- This door closes the belly of a 75 g flying toy car and carries its battery. It is opened for every charge, only with a tool, and no loose fastener is allowed.
- Datum: the rear edge of the opening, on the frame's underside.
- Opening: 26.8 mm wide, 71 mm long; two jambs, 25 mm ahead of the datum, leave 20 mm between them.
- Frame floor at the rear edge: 0.9 mm thick. Inside, 3.6 mm of it is clear behind the edge, up to a rib.
- Thread: a brass M1.6 insert on the centre line, 74.4 mm ahead. It starts 2.7 mm above the underside, behind a 1.9 mm hole.
- Cell: a soft pouch, 15 g, lying straight on the door under light pressure.
- Ground: 14 mm below.
- A level fall of 0.85 m throws the cell on the door with 0.13 J.
- Quantity: 100,000 a year.

The door must flex under a thrown cell and recover, so it is polypropylene, injection moulded. It is closed, and smooth under the cell, since edges would mark the pouch.

Two tongues hook 3.2 mm over the frame's floor at the rear, and one screw holds a tab in front. The plate stops where the tongues begin, so the mould forms the hooks without slides. The long lap matters: when the cell bows the door, its ends draw in, and a short tongue would slip off.

A flat plate of 0.85 mm would bow far. Two skids, 5.2 mm deep, stiffen it and run together toward the screw. They end 8 mm above the ground, and in a very hard landing they touch down and prop the door.

The hole is 1.3 mm. A waisted M1.6 screw forms its way through once; then its 1.15 mm waist slides freely and its thread can't drop out. Two low ribs centre the door with 0.2 mm of play a side.

CAD program (CadQuery, mm):

```python
"""Battery door. Its upper face is z = 0, on the frame's underside; y points forward, and the rear edge of the opening is y = 4.5. It is closed under the soft cell; two tongues hook over the frame's floor, and a captive screw shuts it."""

import math
import cadquery as cq

SIDES = (-1, 1)
DRAFT = 0.6
FRAME_HALF, FRAME_WALL, FLOOR_T = 14.5, 1.1, 0.9
BAY_FRONT = 75.6
HATCH_REAR = 4.5  # the hatch takes the battery's plug and its socket, and the slack of their leads
DOOR_SCREW_Y = 78.9
DOOR_HOLE_D = 1.3
DOOR_T, DOOR_HALF, DOOR_FRONT, DOOR_TAB_R = 0.85, 14.2, BAY_FRONT + FRAME_WALL, 3
DOOR_RIB_X, DOOR_RIB_T, DOOR_RIB_H = 12.2, 0.9, 5.2  # in a hard landing the skids meet the floor before the bowed door draws its tongues off the frame
TONGUE_X, TONGUE_W, TONGUE_T, TONGUE_LAP, DOOR_PLAY = 9.5, 4, 1.1, 3.2, 0.2


def slope(degrees):
    return math.tan(math.radians(degrees))


rear, hook = HATCH_REAR + DOOR_PLAY, FLOOR_T + DOOR_PLAY
tab = (
    cq.Workplane("XY", origin=(0, DOOR_SCREW_Y - DOOR_TAB_R, 0))
    .slot2D(4 * DOOR_TAB_R, 2 * DOOR_TAB_R, 90)
    .extrude(-DOOR_T)
)
door = (
    cq.Workplane("XY", origin=(0, rear, -DOOR_T))
    .box(2 * DOOR_HALF, DOOR_FRONT - rear, DOOR_T, centered=(True, False, False))
    .edges("|Z").fillet(2)
    .union(tab)
    .faces(">Z").workplane(origin=(0, 0, 0))
    .pushPoints([(0, DOOR_SCREW_Y)])
    .hole(DOOR_HOLE_D)
)

for side in SIDES:
    tongue = (
        cq.Workplane("YZ", origin=(side * TONGUE_X, 0, 0))
        .polyline([
            (rear + TONGUE_T, 0),
            (rear + TONGUE_T, hook + TONGUE_T),
            (HATCH_REAR - TONGUE_LAP, hook + TONGUE_T),
            (HATCH_REAR - TONGUE_LAP, hook + 0.3),
            (HATCH_REAR - TONGUE_LAP + 0.6, hook),
            (rear, hook),
            (rear, 0),
        ])
        .close()
        .extrude(TONGUE_W / 2, both=True)
    )
    # ribs that centre it in the hatch
    guide = (
        cq.Workplane("XY", origin=(side * (FRAME_HALF - FRAME_WALL - DOOR_PLAY - DOOR_T / 2), rear + 6, 0))
        .box(DOOR_T, 6, 1, centered=(True, True, False))
    )
    door = door.union(tongue).union(guide)

# skids that carry the cell, and end in front on both sides of the screw
start = cq.Vector(DOOR_RIB_X, rear + 1, -DOOR_T)
end = cq.Vector(DOOR_TAB_R - DOOR_RIB_T / 2 - 0.2, DOOR_SCREW_Y, -DOOR_T)
along = end - start
half = DOOR_RIB_T / 2 - DOOR_RIB_H * slope(DRAFT)  # it thins from its foot
side_view = (
    cq.Workplane("YZ", origin=(0, 0, -DOOR_T))
    .polyline([
        (start.y, 0),
        (start.y + 20, -DOOR_RIB_H - 0.2),
        (end.y - 22, -DOOR_RIB_H - 0.2),
        (end.y, 0),
    ])
    .close()
    .extrude(DOOR_HALF, both=True)
)
skid = (
    cq.Workplane(cq.Plane(origin=start, xDir=(0, 0, -1), normal=along))
    .polyline([(0, -DOOR_RIB_T / 2), (0, DOOR_RIB_T / 2), (DOOR_RIB_H, half), (DOOR_RIB_H, -half)])
    .close()
    .extrude(along.Length)
    .intersect(side_view)
)

result = door.union(skid).union(skid.mirror("YZ"))
```
